Every drone, 1,000 a year, must carry its type, serial number and ratings where an inspector can read them for the machine's whole life, on a flat, sloping outside face of the moulded nylon nose. The free area is 70 x 42 mm, and four pilot holes for 2.9 mm tapping screws with 5.5 mm heads lie at the corners of a 54 x 28 mm rectangle about its middle. The face is splashed with crop chemicals, hosed and wiped daily, and carries no load.

A printed label could lift at its edges under daily hosing, so I use a metal plate held by screws. It measures 62 x 36 mm, which puts its edges 4 mm beyond the screw centres: the 5.5 mm heads stay inside the outline with 1.25 mm to spare, and the plate stays inside the free area. The holes are 3.2 mm, so small errors in the four pilot holes don't matter.

Aluminium 5052 sheet of 1.5 mm lies flat without support between the screws. The corners are rounded to 2 mm so that they don't catch a wiping cloth. A laser cuts outline and holes in one go, with no tool to pay for, and the plate is then anodised against the chemicals.

A blank plate would tell an inspector nothing, so each one is marked with the type, its own serial number and the ratings, in letters at least 2 mm high within a field of 46 x 30 mm between the screw heads. The anodised layer is dyed black, and a laser then bleaches the text into it. The text lies in the layer and not on it, so it has no edges to lift and daily wiping doesn't rub it off.

The part in FreeCAD (millimetres):

```python
"""Type plate."""

import FreeCAD as App
import Part
from FreeCAD import Vector

TYPE_PLATE = (62, 36, 1.5)
SIDES = (-1, 1)
TYPE_PLATE_SCREWS = [(x * (TYPE_PLATE[0] / 2 - 4), y * (TYPE_PLATE[1] / 2 - 4)) for x in SIDES for y in SIDES]


def make_type_plate():
    """Anodised and dyed black; a laser then marks type, serial number and ratings in a field of 46 x 30 about the middle."""
    length, width, thickness = TYPE_PLATE
    plate = Part.makeBox(length, width, thickness, Vector(-length / 2, -width / 2, 0))
    corners = [e for e in plate.Edges if abs(e.CenterOfMass.z - thickness / 2) < 1e-6]
    plate = plate.makeFillet(2, corners)
    holes = [Part.makeCylinder(1.6, thickness + 2, Vector(x, y, -1)) for x, y in TYPE_PLATE_SCREWS]
    return plate.cut(holes)


result = make_type_plate()
Part.show(result)
```
